The floor of a spray chamber catches mildly acidic drips and must hold a litre of spilled wash water. Datum: the chamber's centre line (x), the cabinet's middle (y, to the rear) and the floor's underside (z), in mm.

- Side walls: inner faces at x ±353.3. Rear wall: inner face at y 368.8. The walls' front edges are at y -445.5. All are 1.2 mm stainless sheet, joined tightly to this part.
- The door opening's lower edge is at z 16; nothing may stand above it there.
- Rails 40 wide support it at y -378, -190, 110 and 349.
- A heater box, 230 x 210, passes down through it, centred at y -40.
- The heater's cover, 290 x 270, seals on it with twelve M4 screws: (±125; 0, ±90) and (0, ±100; ±115) from the box's centre.
- 30 a year.

Spill and acid call for a stainless pan: 1.2 mm 304, laser-cut, folded up 15 mm on all four sides, welded at the corners and passivated. No corner then relies on sealant. One litre over some 0.5 m² stands only 2 mm deep, and the front rim still ends 1 mm below the door opening.

The rims also give the walls something to weld to. Their outer faces are 706.6 mm apart, so the side walls lie flat against them.

The heater opening is 236 x 216 mm, 3 mm clear of the box all round. Its front and rear edges lie 22 mm from the rails at y -190 and 110, so thin sheet can carry the heater. Twelve 5.4 mm holes take M4 clinch nuts from below, which leaves the top flat for the cover's gasket.

The part in CadQuery (millimetres):

```python
"""Liner floor."""

import cadquery as cq

WIDTH = 800
DEPTH = 900
SKIN = 1.5  # panels; every bend has an inside radius of one thickness
SIDE = WIDTH / 2
FRONT = -DEPTH / 2
TUBE = 40
POST_X = SIDE - SKIN - TUBE / 2
FRAME_PLAY = 4
LINER_T = 1.2
LINER_RIM = 15
LINER_BACK = 370
LINER_GAP = 3
LINER_X, LINER_FRONT = POST_X - TUBE / 2 - FRAME_PLAY, FRONT + SKIN + LINER_GAP
HEATER_Y = -40
HEATER_BOX_W = 230
HEATER_BOX_D = 210
HEATER_SCREWS = (250, 230)
HEATER_SCREW_PITCH = (100, 90)
CLINCH = {3: (4.2, 6.3, 1.5), 4: (5.4, 7.9, 2), 6: (8.7, 11, 4)}  # shank, body, height


def mid(span):
    return (span[0] + span[1]) / 2


def channel(plane, origin, flat, length, height, t):
    """A flat sheet with a bend and a straight leg up each side. flat: the width between the bends."""
    return (
        cq.Workplane(plane, origin=origin)
        .moveTo(-flat / 2, 0)
        .lineTo(flat / 2, 0)
        .tangentArcPoint((2 * t, 2 * t))
        .vLineTo(height)
        .hLine(-t)
        .vLineTo(2 * t)
        .tangentArcPoint((-t, -t))
        .hLineTo(-flat / 2)
        .tangentArcPoint((-t, t))
        .vLineTo(height)
        .hLine(-t)
        .vLineTo(2 * t)
        .tangentArcPoint((2 * t, -2 * t))
        .close()
        .extrude(length / 2, both=True)
    )


LINER_FLAT_W, LINER_FLAT_Y = 2 * (LINER_X - 3 * LINER_T), (LINER_FRONT, LINER_BACK - 3 * LINER_T)
COVER_HOLES = [p for k in (-1, 0, 1) for s in (-1, 1) for p in ((s * HEATER_SCREWS[0] / 2, k * HEATER_SCREW_PITCH[1]), (k * HEATER_SCREW_PITCH[0], s * HEATER_SCREWS[1] / 2))]
HEATER_NUTS = [(x, HEATER_Y + y) for x, y in COVER_HOLES]

flat_y = (LINER_FRONT + 2 * LINER_T, LINER_FLAT_Y[1])
flat_d = flat_y[1] - flat_y[0]
middle = (0, mid(flat_y), 0)

# a pan with four rims; the welds that shut its corners are not drawn
floor = channel("XZ", middle, LINER_FLAT_W, flat_d, LINER_RIM, LINER_T).union(
    channel("YZ", middle, flat_d, LINER_FLAT_W, LINER_RIM, LINER_T)  # it ends just under the door's mouth
)

heater_opening = (
    cq.Workplane("XY", origin=(0, HEATER_Y, 0))
    .rect(HEATER_BOX_W + 6, HEATER_BOX_D + 6)
    .extrude(LINER_T)
    .edges("|Z")
    .fillet(2)
)
nut_holes = cq.Workplane("XY").pushPoints(HEATER_NUTS).circle(CLINCH[4][0] / 2).extrude(LINER_T)

result = floor.cut(heater_opening).cut(nut_holes)
```
